Each finger of a robot hand has one motor, at the knuckle. A small coupling bar makes the fingertip curl along with it: one end sits on a pin fixed in the palm's motor case, the other on a pin in the fingertip.

The pins are 2 mm thick, parallel, and must be kept 44.55 mm apart. Their round heads are 3.6 mm across and hold the bar on. It runs along the finger's flat side, where the next finger is 6.5 mm away and the pin heads need part of that.

At the motor's peak of 1.5 N m the tip of a straight finger presses with 11.5 N, and the bar is pushed together with 145 N. With the finger fully bent it is 12.5 N and 230 N. It swings through about 90° at every grip, without grease. Eight per robot, 320 a year.

In a grip the bar is in compression, so buckling comes before strength. I take 1.5 mm stainless sheet, 5.6 mm wide. Hinged at both ends, it buckles at π² × 193,000 × 1.58 / 44.55² = 1,510 N, six and a half times the highest load. Beside the holes 230 N on 5.3 mm² gives only 43 MPa. At 1.5 mm it also leaves room for the pin heads next to the neighbouring finger.

The holes are 2.05 mm, so the bar turns freely on its 2 mm pins with little play. Holes of 2.2 mm are too loose. Together they let the bar slip 0.4 mm, and it pushes only 4 mm beside the fingertip's joint, so the tip, 50 mm from that joint, flops by 5 mm, and by 7 mm when fully bent. The closer holes leave a quarter of that, 1.3 and 1.8 mm. Grooved pins would jam in them with their grooves' raised edges, so I ask the pins' designer for smooth ones with the same heads, glued in. Round ends of 2.8 mm radius leave 1.8 mm of metal about each hole.

The bar can't take out the play of the fingertip's joint itself. Its 3 mm pin turns in a 3.3 mm hole in the first phalanx, which lets the tip of a straight finger flop by another 4 mm. I ask that phalanx's designer for a hole reamed to 3.05 mm and a smooth pin there too, which leaves 0.6 mm.

Laser cutting makes outline and both holes in one go, which keeps their distance true. The holes are cut at 1.9 mm and reamed to size. Tumbling then takes off the burr that would rub on the painted finger. Grade 304 needs no coating, which would soon wear off at the pins.

The model, in CadQuery:

```python
"""Finger link."""

import math
import cadquery as cq

PROXIMAL = 44

FINGER_PIN = 2
LINK_ROOT, LINK_TIP = (-3.5, 3.2), (3.5, 3.2)  # x, z from the knuckle and from the middle joint
LINK_THICK = 1.5

LINK_LONG = math.dist(LINK_ROOT, (LINK_TIP[0], LINK_TIP[1] - PROXIMAL))

link = (
    cq.Workplane("XY")
    .moveTo(LINK_LONG / 2, 0)
    .slot2D(LINK_LONG + 2 * 2.8, 2 * 2.8)
    .pushPoints([(0, 0), (LINK_LONG, 0)])
    .circle((FINGER_PIN + 0.05) / 2)  # reamed, for smooth pins
    .extrude(LINK_THICK)
)

result = link
```
